We're framing an open underwater vehicle and need its rear cross member. Five lengthwise rails join it, and two thrusters hang from it.

Datum: the centreline of the leftmost lengthwise rail; distances run to the right. The others join at 198, 562, 822 and 1,023 mm. The joints are square sleeves, 26 mm inside. The end sleeves finish at -15 and 1,038 mm. Upright M6 bolts pass through the sleeves at 45, 153, 243, 517, 607, 777, 867 and 978 mm.

The thrusters' hangers lie against the front face. They have M6 threads at 76.5, 126.5, 896.5 and 946.5 mm, at mid-height. Each thruster pushes with 170 N at 45° to the rail, 179 mm below its centre, in either direction.

Seawater, with rough handling on deck. 5 a year.

The thrusters twist this rail as well as bend it. Each pushes fore and aft with 170 × 0.707 = 120 N on a lever of 179 mm, so 21.5 N m, about half to each side of the hanger.

A closed tube suits that. The sleeves take 25 mm square, and a 2 mm wall gives a shear stress of 10,750 / (2 × 23² × 2) = 5 MPa. An open channel of the same size and wall would reach about 117 MPa. The tube is 6063-T6, sawn to 1,048 mm, drilled and powder coated. Its ends stop 2.5 mm inside the sleeves' ends.

Twelve bolts cross it: eight upright and four from behind. Each hole is 6.6 mm through the far wall and 10.3 mm through the near one. A steel sleeve enters on the wide side and stands on the far wall, so a tightened bolt can't crush the tube. The wide holes are on top and at the rear, where sleeves and screws go in with the hangers in place.

CAD program (CadQuery, mm):

```python
"""Rear rail. x runs to the right from the tube's left end, 12.5 mm left of the leftmost lengthwise rail's centreline; y points to the rear and z up. XA to XE are measured from the vehicle's middle."""

import cadquery as cq

CLEAR = {2.5: 2.9, 3: 3.4, 4: 4.5, 5: 5.5, 6: 6.6, 8: 9, 12: 12.5}
TUBE = 25
WALL = 2
XA, XB, XC, XD, XE = -500, -302, 62, 322, 523  # the five long rails, left to right
CORNER_BOLT = 45
TEE_BOLT = 45
CRUSH_D = {6: 10, 8: 12}  # by thread: sleeves that keep a tightened bolt from squeezing a tube
THRUSTER_X = {s: (XA + XE) / 2 + s * 410 for s in (-1, 1)}
HANGER_BOLT = 25


def both(centre, reach):
    return [centre - reach, centre + reach]


HANGER_X = {s: both(x, HANGER_BOLT) for s, x in THRUSTER_X.items()}

start, end = XA - TUBE / 2, XE + TUBE / 2
rail_bolts = [XA + CORNER_BOLT, XE - CORNER_BOLT, *(x for tee in (XB, XC, XD) for x in both(tee, TEE_BOLT))]
hanger_bolts = [*HANGER_X[-1], *HANGER_X[1]]

# Bolt holes, opened on the top or rear side to take a crush sleeve
top = cq.Workplane("XY", origin=(-start, 0, TUBE / 2))
rear = cq.Workplane("ZX", origin=(-start, TUBE / 2, 0))

result = (
    cq.Workplane("YZ")
    .rect(TUBE, TUBE)
    .rect(TUBE - 2 * WALL, TUBE - 2 * WALL)
    .extrude(end - start)
    .copyWorkplane(top)
    .pushPoints([(x, 0) for x in rail_bolts])
    .cboreHole(CLEAR[6], CRUSH_D[6] + 0.3, WALL)
    .copyWorkplane(rear)
    .pushPoints([(0, x) for x in hanger_bolts])
    .cboreHole(CLEAR[6], CRUSH_D[6] + 0.3, WALL)
)
```
